Where a motor's coils cross at the ends of the core, neighbours belong to different phases, with a 400 V drive between them. Something has to keep them apart at up to 150 °C.

There are nine coils at each end, 40° apart round the axis. Each runs in an outer layer (radius 50 to 57.3) from -6° to 25°, crosses inward, and runs in an inner layer (radius 41.5 to 49) from 35° to 66°. So each coil's inner run lies under the next one's outer run, with a gap of 1 mm. Along the axis, the coil ends reach 18 mm from the core, and the slot insulation takes the first 3. The ends are laced and soaked in resin afterwards. Each motor has 18 such places, which makes 27,000 pieces a year.

A flat strip in the 1 mm gap would leave the coils touching where one dives past the other. The strip therefore turns outward at one end and inward at the other, and follows the gap round both corners.

It is 0.25 mm PET film, laminated with aramid paper for 150 °C. Film slit to height is curved, folded and cut off.

The middle is an arc at radius 49.2, from 36.5° to 62.5°, close over the inner layer. At 36.5° it folds outward by 38°, and at 62.5° inward by 55°. Each fold has a radius of 3.2 mm and a straight leg of 9 mm, which stands between the two coils as they cross. The height is 13.8 mm: the 15 mm available, less 0.6 at each edge, so that lacing doesn't crush it. Lacing and resin hold it, so it needs no holes or tabs.

The part in CadQuery (millimetres):

```python
"""Phase separator, drawn round the motor's axis. At the motor's front, its edge on z = 0 is 3.6 mm from the core; at the rear, its other edge is."""

import math

import cadquery as cq

BOND = 0.05  # room for adhesive or resin, a side
LINER_T = 0.25
LINER_CUFF = 3
END_TURN_L = 18
END_TURN_INNER = (41.5, 49)
SEPARATOR_ARC, SEPARATOR_FOLDS, SEPARATOR_R, SEPARATOR_LEG, SEPARATOR_CLEAR = (36.5, 62.5), (38, 55), 3.2, 9, 0.6
SEPARATOR_MIDDLE_R = END_TURN_INNER[1] + BOND + LINER_T / 2
SEPARATOR_H = END_TURN_L - LINER_CUFF - 2 * SEPARATOR_CLEAR


def polar(radius, angle):
    return cq.Vector(radius * math.cos(math.radians(angle)), radius * math.sin(math.radians(angle)))


def separator_line(offset):
    """From the outside of the end turns to their inside, between one coil and the next."""
    start, end = SEPARATOR_ARC
    radius = SEPARATOR_MIDDLE_R + offset

    # the first fold turns away from the axis, the second towards it
    centre_1 = polar(SEPARATOR_MIDDLE_R + SEPARATOR_R, start)
    centre_2 = polar(SEPARATOR_MIDDLE_R - SEPARATOR_R, end)
    r_1, r_2 = SEPARATOR_R - offset, SEPARATOR_R + offset
    angle_1 = start + 180 + SEPARATOR_FOLDS[0]
    angle_2 = end + SEPARATOR_FOLDS[1]
    fold_1 = centre_1 + polar(r_1, angle_1)
    fold_2 = centre_2 + polar(r_2, angle_2)

    points = [
        fold_1 + polar(SEPARATOR_LEG, angle_1 + 90),
        fold_1,
        centre_1 + polar(r_1, angle_1 - SEPARATOR_FOLDS[0] / 2),
        polar(radius, start),
        polar(radius, (start + end) / 2),
        polar(radius, end),
        centre_2 + polar(r_2, angle_2 - SEPARATOR_FOLDS[1] / 2),
        fold_2,
        fold_2 + polar(SEPARATOR_LEG, angle_2 + 90),
    ]
    return [(p.x, p.y) for p in points]


outer = separator_line(LINER_T / 2)
inner = separator_line(-LINER_T / 2)[::-1]

separator = (
    cq.Workplane("XY")
    .moveTo(*outer[0])
    .lineTo(*outer[1])
    .threePointArc(outer[2], outer[3])
    .threePointArc(outer[4], outer[5])
    .threePointArc(outer[6], outer[7])
    .lineTo(*outer[8])
    .lineTo(*inner[0])
    .lineTo(*inner[1])
    .threePointArc(inner[2], inner[3])
    .threePointArc(inner[4], inner[5])
    .threePointArc(inner[6], inner[7])
    .lineTo(*inner[8])
    .close()
    .extrude(SEPARATOR_H)
)

result = separator
```
